Seven places on the mower need something under an M10 bolt head to keep a part on its shaft or post. I want one part for all of them, 1,400 a year.

- Two sprocket hubs: 30 mm bore with 32 mm chamfer, keyway reaching 18.3 mm from the axis, hub 50 mm outside. The shaft ends 1 mm below the hub's face.
- Three blade pulleys: 25 mm bore. A cover with 44 mm holes surrounds the place.
- The motor pulley: a pocket 42 mm in diameter and 11 mm deep. The 6.4 mm high bolt head must not stand out of it, because the belt passes there.
- A 20 mm post, on which a swinging arm with a 24 mm bush must stay.

The worst axial load is 1.9 kN, on a sprocket. The bolts are secured with thread lock, the one in the post with a lock nut. Everything gets wet.

One plain disc can serve all seven places if its diameter suits both the largest keyway and the smallest pocket. The sprocket's keyway reaches 18.3 mm from the axis and the pocket has a radius of 21 mm. A 40 mm disc covers the first, so the key can't creep out, and clears the second by 1 mm. It also overlaps the 24 mm bush on the post.

The pocket leaves 11 − 6.4 = 4.6 mm under the bolt head, so I use 4 mm plate. On the sprocket it spans from the head's edge, at 8 mm radius, to the hub at 16 mm. The 1.9 kN give about 300 N mm per mm there, or 113 MPa, which S235 carries.

Full preload of an M10 bolt, about 26 kN, would dish it across that gap, and so would half of it. The six bolts in the shafts therefore get only 7 N m and rely on their thread lock. That gives about 3.5 kN, which is still above the 1.9 kN, and 208 MPa in the disc on the sprocket. The post backs its disc right under the bolt head, so this limit doesn't apply there.

It is laser cut with an 11 mm hole, tumbled and zinc plated. Neither face has a right way up.

The part in FreeCAD (millimetres):

```python
"""End washer."""

import FreeCAD as App
import Part
from FreeCAD import Vector

CLEAR = {3: 3.4, 5: 5.5, 6: 6.6, 8: 9, 10: 11}
END_WASHER = (40, 4)

washer = Part.makeCylinder(END_WASHER[0] / 2, END_WASHER[1])
bore = Part.makeCylinder(CLEAR[10] / 2, END_WASHER[1] + 2, Vector(0, 0, -1))

result = washer.cut(bore)
Part.show(result)
```
